Two bearings that hold a cylinder's drive screw must be clamped in their housing by their outer rings alone, against 141 N of thrust from the screw, and about 500 N in a rare overrun. The rings are 19 mm outside, with a flat face from 16.5 to 18.4 mm, and stand 0.3 mm above the floor of a round pocket 32 mm in diameter; four M3 threads lie in that floor on a 25 mm circle, tightened to 0.3 N m, and a nut 15 mm across its corners turns with the screw in the middle, starting 3 mm behind the rings. The space is closed and dry, and 1,000 sets are built each year.

The job needs a stiff flat ring and no fine fits, so it is laser-cut from 3 mm S355, tumbled and zinc plated.

The outside is 31.7 mm and drops into the pocket with 0.15 mm all round. The 16.5 mm bore suits two neighbours: it covers the bearing's whole face, from 16.5 to 18.4 mm, and it leaves 0.75 mm round the corners of the turning nut.

Four 3.4 mm holes take the screws. At 0.3 N m each gives about 0.3 / (0.2 x 0.003) = 500 N, so the ring clamps with 2 kN, four times the thrust of an overrun. The 0.3 mm under the ring must stay open for that force to reach the bearings, which is why the plate is thick for its size.

The part in build123d (millimetres):

```python
"""Bearing retainer."""

import math
from build123d import *

CLEAR = {3: 3.4, 4: 4.5, 5: 5.5}
RETAINER_D, RETAINER_BORE, RETAINER_T, RETAINER_PCD = 31.7, 16.5, 3, 25  # its screws take 0.3 N m, which clamps with 2 kN


def bolt_circle(pcd, count, start, about=0):
    turns = [math.radians(start + 360 * k / count) for k in range(count)]
    return [(about + pcd / 2 * math.cos(t), pcd / 2 * math.sin(t)) for t in turns]


RETAINER_HOLES = bolt_circle(RETAINER_PCD, 4, 45)

with BuildPart() as retainer:
    with BuildSketch():
        Circle(RETAINER_D / 2)
        Circle(RETAINER_BORE / 2, mode=Mode.SUBTRACT)
        with Locations(*RETAINER_HOLES):
            Circle(CLEAR[3] / 2, mode=Mode.SUBTRACT)
    extrude(amount=RETAINER_T)

result = retainer.part
```
